In a cable hanger, a sliding part carries three balls down a cone until they grip the cable. A fingernail on its lower end pushes it back to free the cable. Heights are from the housing's lower face, upward, in the gripping position on 1.2 mm cable.

- Housing bore: 5 mm up to 1.5 mm, then a cone of 12° half-angle to 6.8 mm at 5.7 mm, then straight.
- Balls: 2.5 mm, 120° apart, centres at 4.45 mm and 1.85 mm off the axis. They must move freely in and out.
- Cable: 1.0 to 1.5 mm, pushed in by hand from below along the axis.
- Spring: 6 mm outside, 5 mm inside, bearing at 7 mm and pushing down with up to 5.7 N. It needs centring.
- Travel: 2 mm up, ended by a fixed face at 10 mm; 1.5 mm down with no cable, ended by the cone.
- The hanging load does not pass through this part.
- Dry rooms; 500,000 a year.

With only spring and finger forces to carry, the part can be free-cutting C360 brass, turned from bar and nickel plated. An indexing jig then drills the three ball pockets.

- **Shank:** 4.9 mm, for 0.1 mm of play in the housing. It stands 4 mm out, so 2 mm is still there for the nail when pressed.
- **Head:** widens to 6.6 mm at the cone's own 12°, placed so that it seats after 1.5 mm of downward travel.
- **Cable bore:** 1.8 mm, which clears 1.5 mm cable by 0.3 mm. A 0.2 mm chamfer at the mouth leads the cable in.
- **Pockets:** 2.6 mm, for 0.1 mm of play round the balls. They break into the cable bore, so the balls can reach the cable. Above them 1.25 mm of metal remains under the spring.
- **Spigot:** 4.4 mm across, inside the spring. It ends at 8 mm and so meets the fixed face after 2 mm.

The model, in CadQuery:

```python
"""Plunger. Drawn where it grips, with the housing's lower face on z = 0."""

from math import cos, radians, tan
import cadquery as cq

ROPE_D = 1.2
EDGE = 0.2
NOSE_BORE = 5
NOSE_LAND = 1.5
CONE_ANGLE = 12  # half-angle
PLUNGER_PLAY = 0.1
TIP_PROUD = 4
TAKE_UP = 1.5  # outward travel left for thin rope and for bedding in under load
HEAD_D = 6.6
HEAD_TOP = 7
GUIDE_D = 4.4  # the spigot inside the spring
GUIDE_TOP = 8
ROPE_BORE = 1.8  # for rope of 1 to 1.5 mm
BALL_D = 2.5
BALL_COUNT = 3
POCKET_D = 2.6
CONE_SLOPE = tan(radians(CONE_ANGLE))
TIP_D = NOSE_BORE - PLUNGER_PLAY
HEAD_START = NOSE_LAND + TAKE_UP - PLUNGER_PLAY / 2 / CONE_SLOPE
HEAD_CONE_TOP = HEAD_START + (HEAD_D - TIP_D) / 2 / CONE_SLOPE
BALL_ORBIT = (ROPE_D + BALL_D) / 2
BALL_Z = NOSE_LAND + (BALL_ORBIT + BALL_D / 2 / cos(radians(CONE_ANGLE)) - NOSE_BORE / 2) / CONE_SLOPE
BALL_ANGLES = [360 * i / BALL_COUNT for i in range(BALL_COUNT)]

bore = ROPE_BORE / 2
plunger = (
    cq.Workplane("XZ")
    .polyline([
        (bore, EDGE - TIP_PROUD), (bore + EDGE, -TIP_PROUD),
        (TIP_D / 2 - EDGE, -TIP_PROUD), (TIP_D / 2, EDGE - TIP_PROUD),
        (TIP_D / 2, HEAD_START), (HEAD_D / 2, HEAD_CONE_TOP),
        (HEAD_D / 2, HEAD_TOP), (GUIDE_D / 2, HEAD_TOP), (GUIDE_D / 2, GUIDE_TOP), (bore, GUIDE_TOP),
    ])
    .close()
    .revolve(360, (0, 0), (0, 1))
)

pocket = cq.Workplane("YZ").center(0, BALL_Z).circle(POCKET_D / 2).extrude(HEAD_D)
for angle in BALL_ANGLES:
    plunger = plunger.cut(pocket.rotate((0, 0, 0), (0, 0, 1), angle))

result = plunger
```
